Three M6 button head screws pass through a painted steel plate, 8 mm thick, and hold a wire spool's hub on its other side. This piece lies under their heads and spreads their pressure on the paint. The screws stand on a 44 mm circle at even spacing. The steel plate is a 75 mm square there, and one screw points at one of its corners. Behind it, 25 mm are free. Spool and hub weigh about 7 kg and shake as the robot turns, in spatter and dust. The robot maker needs 300 a year.

Three separate washers would each press on a small ring of paint. One common plate, 75 mm square, does little better: through 2 mm of steel, the pressure under a 10.5 mm head widens at 45° at most, to a ring of 14.5 mm, and the rest of the plate carries next to nothing. What it has over washers is that it can't be fitted incompletely.

It is 2 mm S235, laser-cut, bent once and then zinc-plated, cut edges and all. Paint would defeat the piece: each head would press on it over its own 52 mm², as hard as it would on the paint of the 8 mm plate. Zinc plating is a thin layer of metal, and doesn't creep from under a head as paint does. The three holes are Ø6.6 on the 44 mm circle, the first at 45° to the plate's edges, so the plate lines up with the square behind it.

One edge is turned up to 22 mm over all, within the 25 mm that are free. The lip stiffens the thin sheet along that side and gives a hand something to hold while the screws go in. There is also a Ø5 hole in the middle.

The model, in CadQuery:

```python
"""Hub plate."""

import cadquery as cq

CLEAR = {3: 3.4, 4: 4.5, 5: 5.5, 6: 6.6, 8: 9, 10: 11, 12: 13, 14: 15.5, 32: 32.5}
CENTRE = [(0, 0)]

HUB_PCD, HUB_START = 44, 10
HOLDER_PLATE = 75
HUB_PLATE_T = 2  # zinc-plated, not painted: the screws' heads press on it
HUB_PLATE_LIP = 22
HUB_PLATE_EYE = 5
HUB_PLATE_TURN = HUB_START + 45


t, half = HUB_PLATE_T, HOLDER_PLATE / 2
plate = (
    cq.Workplane("XZ")
    .moveTo(-half, 0)
    .lineTo(half - 2 * t, 0)
    .tangentArcPoint((half, 2 * t), relative=False)
    .lineTo(half, HUB_PLATE_LIP)
    .lineTo(half - t, HUB_PLATE_LIP)
    .lineTo(half - t, 2 * t)
    .tangentArcPoint((half - 2 * t, t), relative=False)
    .lineTo(-half, t)
    .close()
    .extrude(half, both=True)
)
plate = (
    plate.copyWorkplane(cq.Workplane("XY", origin=(0, 0, t)))
    .polarArray(HUB_PCD / 2, HUB_PLATE_TURN - HUB_START, 360, 3)
    .hole(CLEAR[6])
    .pushPoints(CENTRE)
    .hole(HUB_PLATE_EYE)
)

result = plate
```
